This tube joins a pole's last sliding tube to its wrist. All stations are from its rear end; overall length is 269 mm, outside 48 mm.

- **Rear:** a 44 mm drawn tube enters 100 mm. A clamp collar round the first 24 mm, slit at the bottom, must squeeze your tube onto it. At 12 mm, on top, an M6 screw passes through to the inner tube.
- **Front:** a clamp covers the last 36 mm. At 254 mm, left and right, 4 mm screw points must lock into the wall.
- **Cable:** at 215 mm, on the right, an M12 × 1 socket screws in. Its thread is 5 mm long and its sealing rim 16 mm across. Its leads run back inside to a coiled cable.

Load: 98 N across the tube, 674 mm ahead of the rear end, plus the weight of the wrist and head, about 32 N at 450 mm. Outdoors. 120 a year.

The socket decides the blank. A 2.5 mm wall is ample for bending, even where the rear bore thins it to 1.9 mm: at the inner tube's end, (98 N × 574 mm + 32 N × 350 mm) / 3051 mm³ = 22 MPa, and 6061-T6 yields at about 240 MPa. But it would leave the M12 thread about 1 mm. So I start from thick drawn 6061-T6 tube and bore it from both ends, leaving a 6 mm wall from 188 to 228 mm. A seat cut 1.4 mm deep gives a flat 16.2 mm wide for the rim, and 4.6 mm of thread remains. The 36 mm bore there still passes the leads.

The rear is bored 44.2 mm to a depth of 100.5 mm, then steps to 43 mm. The step lies 0.5 mm beyond the inner tube's end, so the M6 screw sets the tube's place.

A 4 mm slot, 42 mm long, at the bottom lets the collar close the rear end. It runs well past the 24 mm collar, so the tube bends easily. A 6.2 mm hole passes the M6 screw, and two 4.2 mm holes take the front screw points.

The part in CadQuery (millimetres):

```python
"""Front tube."""

import cadquery as cq

TUBE_PLAY = 0.2
TUBE_SLIT = 4
EDGE = 0.5  # lead-in and edge break
THIRD_D = 44
THIRD_X = 680
THIRD_L = 950
KEYWAY_W = 4.2
TEAL_X = 1530
TEAL_D = 48
TEAL_WALL = 2.5
TEAL_SLIT_L = 40
TEAL_SOCKET_X = 215
DARK_COLLAR_W = 24
TEAL_RIB = (188, 228)
TEAL_RIB_BORE = 36
SPOT_FACE_D = 17
TEAL_SPOT = 1.4
WRIST_X = 1838
BLOCK_PIVOT = 75
BLOCK_SEAT = 36
BLOCK_LEVER_X = 21
BLOCK_X = WRIST_X - BLOCK_PIVOT
TEAL_L = BLOCK_X + BLOCK_SEAT - TEAL_X

TEAL_SEAT = THIRD_X + THIRD_L - TEAL_X + EDGE  # the end of the third tube clears the corner of its seat
TEAL_BORE = TEAL_D - 2 * TEAL_WALL

seat_r = (THIRD_D + TUBE_PLAY) / 2
bore_r = TEAL_BORE / 2
rib_r = TEAL_RIB_BORE / 2
seat_edge = (seat_r - bore_r) / 2  # the seat's shoulder is too low for a full edge break

# (station, radius) along the bore
bore = [
    (0, seat_r + EDGE),
    (EDGE, seat_r),
    (TEAL_SEAT, seat_r),
    (TEAL_SEAT, bore_r + seat_edge),
    (TEAL_SEAT + seat_edge, bore_r),
    (TEAL_RIB[0], bore_r),
    (TEAL_RIB[0], rib_r + EDGE),
    (TEAL_RIB[0] + EDGE, rib_r),
    (TEAL_RIB[1] - EDGE, rib_r),
    (TEAL_RIB[1], rib_r + EDGE),
    (TEAL_RIB[1], bore_r),
    (TEAL_L - EDGE, bore_r),
    (TEAL_L, bore_r + EDGE),
]

tube = (
    cq.Workplane("XY")
    .polyline([*bore, (TEAL_L, TEAL_D / 2), (0, TEAL_D / 2)])
    .close()
    .revolve(360, (0, 0, 0), (1, 0, 0))
)

# clamping slit, through the lower wall only
slit = (
    cq.Workplane("XY", origin=((TEAL_SLIT_L - TUBE_SLIT) / 2, 0, 0))
    .slot2D(TEAL_SLIT_L + 2 * TUBE_SLIT, TUBE_SLIT)
    .extrude(-TEAL_D)
)

# spot face and M12x1 hole into the rib
socket = cq.Workplane("XZ", origin=(TEAL_SOCKET_X, -TEAL_D / 2, 0))
spot_face = socket.circle(SPOT_FACE_D / 2).extrude(-TEAL_SPOT)
socket_hole = socket.circle(12 / 2).extrude(-((TEAL_D - TEAL_RIB_BORE) / 2 + 2))

# collar hole in the upper wall
collar_hole = (
    cq.Workplane("XY", origin=(DARK_COLLAR_W / 2, 0, TEAL_D / 2))
    .circle(6.2 / 2)
    .extrude(-3)
)

# The holes in a tube that the dogs stand in, one in each side wall
dog_holes = (
    cq.Workplane("XZ", origin=(BLOCK_X + BLOCK_LEVER_X - TEAL_X, 0, 0))
    .circle(KEYWAY_W / 2)
    .extrude(TEAL_D / 2, both=True)
)

result = (
    tube.cut(slit)
    .cut(spot_face)
    .cut(socket_hole)
    .cut(collar_hole)
    .cut(dog_holes)
)
```
